This pinion takes a small motor's torque to the upper of two stacked gears in a helicopter drive. Heights are from the motor's face.

The motor shaft is 2 mm across with a flat 0.5 mm deep, and ends at 7.5 mm. A fixed plate reaches up to 1.5 mm. Two screw heads on it stand up to 3.1 mm, and start 3 mm from the shaft's axis.

The driven gear has 100 teeth, module 0.5, 20 degrees, profile shift -0.3. Its axis is 28 mm away and its teeth lie from 9.5 to 12.5 mm. The lower gear shares that axis but turns the other way. It is 50.7 mm across, lies from 5 to 8 mm, and must not be touched.

The ratio is 8.33 to 1. Peak torque at the pinion is 0.013 N m, at up to 25,000 rpm, without oil. It must come off for repair. Quantity: 100 a year.

The ratio gives 12 teeth, which would be undercut without a shift of about 0.298. I use +0.3, which also matches the gear's -0.3 at 28 mm centres. Brass cuts cleanly and runs dry against a plastic gear, so the blank is turned and the teeth hobbed.

The teeth are 4 mm wide and overlap the gear by 0.5 mm at each side. Below them a 4.2 mm neck passes the lower gear: 28 - 25.35 - 2.1 leaves 0.55 mm. The neck is also thinner than the 5.05 mm root, so the hob runs out freely.

The 5 mm hub clears the screw heads by 0.5 mm. It starts 0.3 mm above the plate and has an M1.6 set screw for the shaft's flat. The 2 mm bore is 5.7 mm deep and stops on the shaft's end, which sets the height of the teeth without a gauge. A 1.4 mm hole continues through as a vent.

CAD program (CadQuery, mm):

```python
"""Long pinion. Its hub's lower end lies on z = 0, 1.8 mm above the motor's face; the constants that end in _Z are heights that put that face at 120."""

from math import acos, cos, degrees, pi, radians, sin, tan
import cadquery as cq

FINE_LEAD_IN = 0.2
M16 = 1.6
MODULE = 0.5
PRESSURE_ANGLE = 20
PINION_TEETH = 12
SHIFT = 0.3
BACKLASH = 0.05
PINION_W = 4
GEAR_W = 3
LOW_GEAR_Z, HIGH_GEAR_Z = 125, 129.5
MOTOR_SHAFT_D = 2
MOTOR_SHAFT_L = 7.5
MOTOR_Z = 120  # the motors' faces and the underside of their plate
PINION_Z, PINION_HUB_D, PINION_HUB_L, PINION_NECK_D, PINION_VENT_D = 121.8, 5, 2.7, 4.2, 1.4
PINION_BORE_L = MOTOR_Z + MOTOR_SHAFT_L - PINION_Z  # the motor's shaft ends on a step, which sets the teeth's height
PINION_LENGTHS = [z + (GEAR_W + PINION_W) / 2 - PINION_Z for z in (LOW_GEAR_Z, HIGH_GEAR_Z)]


def polar(r, angle):
    return r * cos(radians(angle)), r * sin(radians(angle))


def tooth_outline(plane, teeth, shift):
    """Involute teeth, the first on +x."""
    pitch_r, alpha = MODULE * teeth / 2, radians(PRESSURE_ANGLE)
    base_r, tip_r, root_r = pitch_r * cos(alpha), pitch_r + MODULE * (1 + shift), pitch_r - MODULE * (1.25 - shift)
    involute = lambda a: tan(a) - a
    thick = MODULE * (pi / 2 + 2 * shift * tan(alpha)) - BACKLASH
    half = lambda r: degrees(thick / (2 * pitch_r) + involute(alpha) - involute(acos(min(base_r / r, 1))))
    radii = (root_r, (root_r + tip_r) / 2, tip_r)
    outline = plane.moveTo(*polar(root_r, -half(root_r)))
    for k in range(teeth):
        at, step = 360 * k / teeth, 360 / teeth
        rise, fall = [polar(r, at - half(r)) for r in radii], [polar(r, at + half(r)) for r in radii[::-1]]
        outline = outline.threePointArc(*rise[1:]).lineTo(*fall[0]).threePointArc(*fall[1:])
        if k < teeth - 1:
            outline = outline.lineTo(*polar(root_r, at + step - half(root_r)))
    return outline.close()


def pinion_side(length):
    """Radius and z of the hub, and of the neck that passes the other gear."""
    hub, neck, teeth = PINION_HUB_D / 2, PINION_NECK_D / 2, length - PINION_W
    side = [(hub - FINE_LEAD_IN, 0), (hub, FINE_LEAD_IN), (hub, PINION_HUB_L)]
    return side + [(neck, PINION_HUB_L + hub - neck), (neck, teeth)] if teeth > PINION_HUB_L + 1 else side


length = PINION_LENGTHS[1]

hub = (
    cq.Workplane("XZ")
    .polyline([(0, 0), *pinion_side(length), (0, length - PINION_W)])
    .close()
    .revolve(360, (0, 0, 0), (0, 1, 0))
)
teeth = tooth_outline(cq.Workplane("XY", origin=(0, 0, length - PINION_W)), PINION_TEETH, SHIFT).extrude(PINION_W)
set_screw = cq.Workplane("YZ", origin=(0, 0, PINION_HUB_L / 2)).circle(M16 / 2).extrude(PINION_HUB_D)

result = (
    hub.union(teeth)
    .faces(">Z")
    .workplane(origin=(0, 0, 0))
    .hole(PINION_VENT_D)
    .faces("<Z")
    .workplane(origin=(0, 0, 0))
    .cskHole(MOTOR_SHAFT_D, MOTOR_SHAFT_D + 2 * FINE_LEAD_IN, 90, depth=PINION_BORE_L)
    .cut(set_screw)
)
```
